The frame of a hand-lever sheet metal shrinker holds two 25 mm wide levers on a 12 mm pin at (40.5, 98.5) and a 10 mm pin at (117.5, 83), in mm behind and above its front bottom corner; the rear lever rests its toe at (103, 68), and its domed stop screw lands near (137, 73) on a face that rises 25° rearward and passes 17.5 mm below the rear pin's axis, measured square to the face. A jaw set stands on a ledge 25.5 mm high and deep, against an upright face, inside a cover that grips the frame's 42 mm width with M4 screws at (33.5, 32) and (33.5, 83) on each side; a 17 mm wide spring hangs from the front lever to a 7.9 mm pin with a 9 mm clip at 97.5 in the base, and 3/8-16 UNC bench bolts enter 12 mm at 56 and 119.5. A hard pull puts 20 kN down on the ledge, 29 kN up on the front pin and 10 kN down on the rear one; 3,000 are needed a year.

The load runs in a loop from ledge to pins, so one piece should carry it. Ductile iron, sand cast on its side round a single core, gives the lever channel, ledge and spring well together, and 3,000 a year pays for the pattern.

The channel is 27 mm wide, which leaves cheeks of 7.5 mm. The front pin bears on them at 29,000 / (2 × 7.5 × 12) = 161 MPa, under half the 370 MPa yield of EN-GJS-600-3, the grade to order. Below 77 mm the front wall is solid across the width and backs the jaws. Above that the channel is open for the front lever's nose. A bridge over the channel ties the cheeks at the top.

The core has 1° of draft and 3 mm fillets. The front, the rear and the crown have 1° too, each way from the parting at mid-width, since straight faces 21 mm deep would tear the sand as the pattern is drawn. That adds 21 × tan 1° = 0.4 mm at the parting. The base, the ledge, the upright face and both sides are milled, since a sand casting holds neither a square seat for the jaws nor the 42 mm for the cover. The pivots, the threads and a 16 mm spot face for the stop are machined too. The bench threads are 16 mm deep. A 9.5 mm counterbore, 2.5 mm deep, shuts in the spring pin's clip above the bench.

The model, in FreeCAD:

```python
"""Body, lying on its side: x to the rear and y up from the front bottom corner, z from the middle of the width."""

import FreeCAD as App
import Part
from FreeCAD import Vector
from math import atan2, cos, degrees, radians, sqrt, tan

LENGTH, WIDTH = 143, 42
LEDGE, THROAT = 25.5, 25.5
THROAT_R = 2  # root of the ledge
CROWN, CROWN_R = (76.5, 67.5), 73
SHOULDER_R, FOOT_R, EDGE_R = 15, 2, 1
FRONT_PIVOT, FRONT_D = (40.5, 98.5), 12
REAR_PIVOT, REAR_D = (117.5, 83), 10
MOUNT_X = (56, 119.5)
MOUNT_D = 25.4 * 3 / 8
MOUNT_DEPTH, MOUNT_DRILL, MOUNT_DRILLED = 16, 8, 20
DRILL_POINT = 0.3  # of the diameter, on a drill of 118 degrees
ANCHOR_X, ANCHOR_SEAT, SEAT_DEPTH = 97.5, 9.5, 2.5  # the seat shuts the anchor's clip in
CHANNEL, CORE_R, DRAFT, CORE_PRINT = 27, 3, 1, 18  # cored channel; the outside has the same draft
WALL_X, WALL_Y = 44, 77  # front wall that backs the jaws
WELL_X, WELL_Y, CREST_X = (86, 109), 8, 98  # well for the return spring
BRIDGE_X, BRIDGE_Y = (50, 72), 126  # bridge that ties the cheeks, clear of the stop screw's key
BAR = 25
NOSE_UP = 12
KNUCKLE = (65, -4.5)
SOCKET_UP = 60
TOE = 19
TOE_R = 2.5
TOE_CHAMFER = 2
STOP_X = 13
SWING, LANDING = 40, 15  # with the stop backed out, and the cast slope that clears the arm there
SPOT, SPOT_D, SPOT_ANGLE = 17.5, 16, 25  # the stop's spot face in that slope: from the pivot square to the face, across, tilt
ANCHOR_D = 8
ANCHOR_EYE = 12.7
COVER_H = 64
THUMB_X = 33.5
THUMB_PITCH = 51
SCREW_D = 4
SCREW_DEPTH, SCREW_DRILL, SCREW_DRILLED = 11, 3.3, 13.5
ORIGIN, X_AXIS, Y_AXIS, Z_AXIS = Vector(0, 0, 0), Vector(1, 0, 0), Vector(0, 1, 0), Vector(0, 0, 1)
PRESSURE = App.Placement(Vector(*FRONT_PIVOT, 0), App.Rotation(Z_AXIS, -NOSE_UP))
FULCRUM = App.Placement(Vector(*REAR_PIVOT, 0), App.Rotation(Z_AXIS, SOCKET_UP))
ON_TOE = FULCRUM.inverse().multVec(PRESSURE.multVec(Vector(*KNUCKLE, 0)))
TOE_ANGLE = degrees(atan2(ON_TOE.y, ON_TOE.x))
TOE_TURN = App.Placement(ORIGIN, App.Rotation(Z_AXIS, TOE_ANGLE))
REST_Y = FULCRUM.multVec(TOE_TURN.multVec(Vector(TOE - TOE_R, BAR / 2 - TOE_R, 0))).y - TOE_R
SPOT_FACE = App.Placement(Vector(*REAR_PIVOT, 0), App.Rotation(Z_AXIS, SPOT_ANGLE)).multiply(
    App.Placement(Vector(STOP_X, -SPOT, 0), App.Rotation(X_AXIS, -90)))
COVER_Y = LEDGE + COVER_H / 2
THUMBS = [(THUMB_X, COVER_Y + side * THUMB_PITCH / 2) for side in (-1, 1)]


def blind_hole(d, depth, drill, drilled):
    """A hole that ends in the drill's point."""
    points = [(0, 0), (d / 2, 0), (d / 2, depth), (drill / 2, depth), (drill / 2, drilled),
              (0, drilled + DRILL_POINT * drill), (0, 0)]
    profile = Part.Face(Part.makePolygon([Vector(x, 0, z) for x, z in points]))
    return profile.revolve(ORIGIN, Z_AXIS, 360)


def crown_y(x):
    return CROWN[1] + sqrt(CROWN_R**2 - (x - CROWN[0]) ** 2)


def body_block():
    """The casting, drafted each way from the parting at mid-width, with its throat milled square"""
    swell = WIDTH / 2 * tan(radians(DRAFT))  # what the draft adds at the parting

    def upright(shape, x, y):
        middle = Vector(x, y, WIDTH / 4)
        return min(shape.Edges, key=lambda edge: edge.CenterOfMass.distanceToPoint(middle))

    def outline(grown, z):
        front, rear, top = -grown, LENGTH + grown, 2 * CROWN_R
        points = [(front, -grown), (rear, -grown), (rear, top), (front, top), (front, -grown)]
        return Part.makePolygon([Vector(x, y, z) for x, y in points])

    ends = Part.makeLoft([outline(swell, 0), outline(0, WIDTH / 2)], True, True)
    throat = Part.makeBox(2 * THROAT, 2 * CROWN_R, WIDTH, Vector(-THROAT, LEDGE, -WIDTH / 4))
    throat = throat.makeFillet(THROAT_R, [upright(throat, THROAT, LEDGE)])
    slab = Part.makeBox(3 * LENGTH, 2 * CROWN_R, WIDTH / 2, Vector(-1.5 * LENGTH, -CROWN_R, 0))
    crown = Part.makeCone(CROWN_R + swell, CROWN_R, WIDTH / 2, Vector(*CROWN, 0))
    half = slab.fuse(crown).removeSplitter().common(ends).cut(throat).removeSplitter()
    half = half.makeFillet(SHOULDER_R, [upright(half, LENGTH, crown_y(LENGTH))])
    half = half.makeFillet(FOOT_R, [upright(half, LENGTH, 0)])
    return half.fuse(half.mirror(ORIGIN, Z_AXIS)).removeSplitter()


def on_rim(edge):
    """The two faces of the throat keep square edges."""
    center = edge.CenterOfMass
    on_side = abs(abs(center.z) - WIDTH / 2) < 1e-3
    return on_side and (center.x > THROAT + EDGE_R or center.y < LEDGE - EDGE_R)


def rounded(points, r, inset, z):
    """Outline through anticlockwise points, its corners rounded to r, then moved in by the inset."""
    arcs = []
    for before, corner, after in zip(points[-1:] + points[:-1], points, points[1:] + points[:1]):
        u = (corner - before).normalize()
        v = (after - corner).normalize()
        inward = (v - u).normalize()
        center = corner + inward * (2 * r / (u + v).Length) + Vector(0, 0, z)
        side = 1 if u.cross(v).z > 0 else -1  # -1 where the outline turns back on itself
        radius = r - side * inset
        arcs.append([center + way * radius
                     for way in (u.cross(Z_AXIS) * side, inward * -1, v.cross(Z_AXIS) * side)])
    edges = []
    for arc, following in zip(arcs, arcs[1:] + arcs[:1]):
        edges += [Part.Arc(*arc).toShape(), Part.LineSegment(arc[-1], following[0]).toShape()]
    return Part.Wire(edges)


def channel():
    """The cored room, run out past the rim. The toe rests on its shelf, and the slope carries the stop's spot face"""
    front, rear, top = THROAT - CORE_PRINT, LENGTH + CORE_PRINT, CROWN[1] + CROWN_R + CORE_PRINT
    slope, shelf = radians(SOCKET_UP - SWING), REST_Y - (BAR / 2 - TOE_CHAMFER) * tan(radians(DRAFT))
    sill = REAR_PIVOT[1] - LANDING / cos(slope) + (LENGTH - REAR_PIVOT[0]) * tan(slope)
    points = [(front, top), (front, WALL_Y), (WALL_X, WALL_Y), *[(x, WELL_Y) for x in WELL_X], (CREST_X, shelf),
              (LENGTH - (sill - shelf) / tan(slope), shelf), (LENGTH, sill), (rear, sill), (rear, top),
              (BRIDGE_X[1], top), (BRIDGE_X[1], BRIDGE_Y), (BRIDGE_X[0], BRIDGE_Y), (BRIDGE_X[0], top)]
    points = [Vector(x, y, 0) for x, y in points]
    inset = CHANNEL / 2 * tan(radians(DRAFT))
    half = Part.makeLoft(
        [rounded(points, CORE_R + 1, 0, 0), rounded(points, CORE_R + 1, inset, CHANNEL / 2)], True, True)
    half = half.makeFillet(CORE_R, [edge for edge in half.Edges if edge.CenterOfMass.z > CHANNEL / 2 - 1e-3])
    return half.fuse(half.mirror(ORIGIN, Z_AXIS))


body = body_block()
body = body.makeFillet(EDGE_R, [edge for edge in body.Edges if on_rim(edge)])
# the base is milled square
body = body.cut(Part.makeBox(3 * LENGTH, EDGE_R, 2 * WIDTH, Vector(-1.5 * LENGTH, -EDGE_R, -WIDTH)))
body = body.cut(channel())
for pivot, d in ((FRONT_PIVOT, FRONT_D), (REAR_PIVOT, REAR_D)):
    body = body.cut(Part.makeCylinder(d / 2, 2 * WIDTH, Vector(*pivot, -WIDTH)))
screw = blind_hole(SCREW_D, SCREW_DEPTH, SCREW_DRILL, SCREW_DRILLED)
facing_screw = screw.mirror(ORIGIN, Z_AXIS)
for x, y in THUMBS:
    body = body.cut(screw.translated(Vector(x, y, -WIDTH / 2)))
    body = body.cut(facing_screw.translated(Vector(x, y, WIDTH / 2)))
mount = blind_hole(MOUNT_D, MOUNT_DEPTH, MOUNT_DRILL, MOUNT_DRILLED).rotated(ORIGIN, X_AXIS, -90)
for x in MOUNT_X:
    body = body.cut(mount.translated(Vector(x, 0, 0)))
for d, depth in ((ANCHOR_D, ANCHOR_EYE), (ANCHOR_SEAT, SEAT_DEPTH)):
    body = body.cut(Part.makeCylinder(d / 2, depth, Vector(ANCHOR_X, 0, 0), Y_AXIS))
spot = Part.makeCylinder(SPOT_D / 2, SPOT)
spot.Placement = SPOT_FACE
body = body.cut(spot)

result = body
Part.show(result)
```
